Two joints on each robot arm need a removable cover over their rear opening, which makes 240 covers a year. The shell has a recess 58.6 mm wide and 2 mm deep, then a round opening of 40 mm whose inner edge lies 11 mm below the outer face; at one of the two joints the arm's metal frame begins 14 mm below that face. Three screw bosses, 9 mm wide on a 44 mm circle at 60, 180 and 300°, stand into that opening, and the cover hides their screws. Behind it a joint drive gives off about 10 W by estimate, and the warm air must get out. The cover should come off without a slot for a tool and without marking the paint.

Air has to pass and no fastener should show, so I choose a vented snap cap, sintered in PA12 and painted. The disc is 58 mm wide, fills the 2 mm recess and is slightly domed, with a shallow mark in the middle.

Three legs reach down the opening and hook behind its inner edge. They stand at 0, 120 and 240°, between the bosses, and end 13.45 mm below the outer face, 0.55 mm short of the nearer metal frame. Each is 1 mm thick with a 0.85 mm barb, of which 0.7 mm hooks behind the edge and 0.15 mm is play; over a free length of 8.9 mm, snapping in strains a flat leg by 1.5 x 1 x 0.7 / 8.9² = 1.3 %, which nylon bears. The barbs' backs slope at 45°, so a small suction cup on the rim, clear of the slots, should pull the cap off.

Seven slots, 2 mm wide at 4.5 mm pitch, let the air out. They stay within about 17 mm of the centre, inside the legs' roots.

The part in build123d (millimetres):

```python
"""Rear cap."""

import math
from build123d import *

CAP_T = 2
CAP_MARK = 11
REAR_CAP_D, REAR_OPENING = 58, 40
SEAT_DEPTH = 6
SEAT_FLOOR = 11
SEAT_OPENING = 26
LEG_T, LEG_SPAN, BARB, BARB_H, VENT_W, VENT_PITCH = 1, 26, 0.7, 2.6, 2, 4.5


def snap_cap(d, opening, crown, rise=0.8, mark=CAP_MARK, dimple=0.8):
    """A round cap with three legs that snap behind the seat's opening; their 45 degree backs let go under a suction cup."""
    r, hook, top = opening / 2 - 0.15, -SEAT_FLOOR + 0.15, crown + rise
    leg = [(r - LEG_T, -1), (r, -1), (r, hook), (r + 0.15 + BARB, hook - 0.15 - BARB), (r + 0.15 + BARB, hook - 0.4 - BARB), (r - 0.3, hook - BARB_H), (r - LEG_T, hook - BARB_H)]
    with BuildPart() as cap:
        with BuildSketch(Plane.XZ):
            with BuildLine():
                Polyline((mark / 2, top), (mark / 2 - dimple / 2, top - dimple), (0, top - dimple), (0, -CAP_T), (d / 2, -CAP_T), (d / 2, crown - 0.6), (d / 2 - 0.6, crown))
                TangentArc((mark / 2, top), (d / 2 - 0.6, crown), tangent=(1, 0))
            make_face()
        revolve(axis=Axis.Z)
        span = LEG_SPAN * SEAT_OPENING / opening
        add([Solid.revolve(Face(Wire.make_polygon([(x, 0, z) for x, z in leg])), span, Axis.Z).rotate(Axis.Z, a - span / 2) for a in (0, 120, 240)])
    return cap.part


def vented_cap(d, opening, *shape):
    """Its slots let out the air that the joint's drive warms."""
    r = opening / 2 - 3
    rows = [k * VENT_PITCH for k in range(-4, 5) if abs(k * VENT_PITCH) < r - VENT_W / 2]
    with BuildPart() as cap:
        add(snap_cap(d, opening, *shape))
        with BuildSketch():
            for y in rows:
                with Locations((0, y)):
                    SlotOverall(2 * round(math.sqrt(r ** 2 - y ** 2)), VENT_W)
        extrude(amount=2 * SEAT_DEPTH, both=True, mode=Mode.SUBTRACT)
    return cap.part


result = vented_cap(REAR_CAP_D, REAR_OPENING, 0.2)
```
